This panel carries the solar cells of a small lunar rover and forms its lid. Datum: its centre, x along, y across.

- Twenty bonded tiles, 115 × 62.5 mm and 20 g each, centred at x ±58.75 and ±176.25, and at y −129.25, −65.75, 1.75, 65.25 and 129.25. Two solder pads on each back, 29 mm either side of its middle, must be reached from below.
- It rests on posts in a band along the edge of the body, which measures 472 × 330 mm, and presses on a foam strip there.
- Twelve M3 screws come from below and reach 4 mm past the underside: (±74, ±157.5), (±112, ±157.5), (±228.5, ±110).
- Two 3 mm dowels at (±228.5, 102) locate it.
- An antenna lead passes at (0, −32) through a grommet for a 6 mm hole.
- Low mass matters. Build: two a year.

The tiles need a flat, stiff, light panel. I mill it from 6061-T6 plate, upside down on a vacuum table, 470 × 322 × 5 mm.

Forty pockets from below leave a 1.2 mm skin and 2 mm ribs. That brings about 2.0 kg of solid plate down to about 0.8 kg. The ribs run along or near the tile seams, and under the tiles' middles. The pocket corners have 7.5 mm radii, so a large cutter clears them.

A solid rim, 13 mm wide, takes the posts, most of the foam's width and the twelve M3 threads. The full 5 mm of thickness there gives each screw its 4 mm of thread.

A 6 mm hole under each solder pad lets the tiles be wired after bonding. One dowel has a round hole of 3.05 mm. The other has a slot 4 mm long that points at the first, so an error in their spacing does not jam the panel.

CAD program (FreeCAD, mm):

```python
"""Deck."""

import FreeCAD as App
import Part
from FreeCAD import Vector

LEAD_IN = 0.4                     # chamfer of bores and spigots
DOWEL_SLIP_D = 3.05
DOWEL_SLOT = 4
END_X = 236
WALL_Y = 165
SCREW_INSET = 7.5
SIDE_SCREW_XS, END_SCREW_Y, END_DOWEL_Y = (74, 112), 110, 102
DECK_SCREWS = ([(s * x, t * (WALL_Y - SCREW_INSET)) for x in SIDE_SCREW_XS for s in (-1, 1) for t in (-1, 1)]
               + [(s * (END_X - SCREW_INSET), t * END_SCREW_Y) for s in (-1, 1) for t in (-1, 1)])
DECK_DOWELS = [(s * (END_X - SCREW_INSET), END_DOWEL_Y) for s in (-1, 1)]       # both on the far side, so that the deck fits one way only
DECK_L, DECK_W, DECK_T = 470, 322, 5
SKIN_T, DECK_RIB, DECK_POCKET_R = 1.2, 2, 5.5
DECK_RIM = 12
COLUMN_PITCH = 117.5
TILE_W = 62.5
ROW_GAPS = (1, 5, 1, 1.5)
COLUMN_XS = [COLUMN_PITCH * (k - 1.5) for k in range(4)]
ROW_YS = [(k - 2) * TILE_W + sum(ROW_GAPS[:k]) - sum(ROW_GAPS) / 2 for k in range(5)]
GROMMET_Y = (ROW_YS[1] + ROW_YS[2]) / 2
GROMMET_D = 6
TILE_PAD_X, TILE_HOLE_D = 29, 6   # a tile's two solder pads lie on its back, each over a hole in the deck
TILE_HOLES = [(x + s * TILE_PAD_X, y) for x in COLUMN_XS for y in ROW_YS for s in (-1, 1)]


def rounded_box(x, y, length, width, height, radius):
    """A box centred on x, y that stands on z = 0, with round upright edges."""
    box = Part.makeBox(length, width, height, Vector(x - length / 2, y - width / 2, 0))
    return box.makeFillet(radius, [e for e in box.Edges if e.BoundBox.ZLength > height / 2])


def slot(x, y, length, width, height):
    """A slot along x, centred on x, y."""
    r = width / 2
    c = (length - width) / 2
    edges = [
        Part.LineSegment(Vector(x - c, y - r, 0), Vector(x + c, y - r, 0)).toShape(),
        Part.Arc(Vector(x + c, y - r, 0), Vector(x + c + r, y, 0), Vector(x + c, y + r, 0)).toShape(),
        Part.LineSegment(Vector(x + c, y + r, 0), Vector(x - c, y + r, 0)).toShape(),
        Part.Arc(Vector(x - c, y + r, 0), Vector(x - c - r, y, 0), Vector(x - c, y - r, 0)).toShape(),
    ]
    return Part.Face(Part.Wire(edges)).extrude(Vector(0, 0, height))


def dowel_seats(body, first, second, depth):
    """A round hole for the first dowel, and for the second a slot that points at it, both with a lead-in."""
    hole = Part.makeCylinder(DOWEL_SLIP_D / 2, depth, Vector(*first, 0))
    body = body.cut([hole, slot(*second, DOWEL_SLOT, DOWEL_SLIP_D, depth)]).Solids[0]
    mouths = [e for e in body.Edges
              if any(e.CenterOfMass.distanceToPoint(Vector(x, y, 0)) < DOWEL_SLOT / 2 for x, y in (first, second))]
    return body.makeChamfer(LEAD_IN, mouths)


def deck_pockets():
    """Between ribs that run under the seams and the middles of the tiles."""
    xs = [DECK_RIM - DECK_L / 2, *[COLUMN_PITCH * k / 2 for k in range(-3, 4)], DECK_L / 2 - DECK_RIM]
    ys = [DECK_RIM - DECK_W / 2, *[GROMMET_Y * k for k in (3, 1, -1, -3)], DECK_W / 2 - DECK_RIM]
    return [rounded_box((x0 + x1) / 2, (y0 + y1) / 2, x1 - x0 - DECK_RIB, y1 - y0 - DECK_RIB,
                        DECK_T - SKIN_T, DECK_POCKET_R + 2)
            for x0, x1 in zip(xs, xs[1:]) for y0, y1 in zip(ys, ys[1:])]


deck = rounded_box(0, 0, DECK_L, DECK_W, DECK_T, 4)
deck = deck.cut(deck_pockets())
for d, holes in ((3, DECK_SCREWS), (TILE_HOLE_D, TILE_HOLES), (GROMMET_D, [(0, GROMMET_Y)])):
    deck = deck.cut([Part.makeCylinder(d / 2, DECK_T, Vector(x, y, 0)) for x, y in holes])
deck = dowel_seats(deck, *DECK_DOWELS, DECK_T)

result = deck
Part.show(result)
```
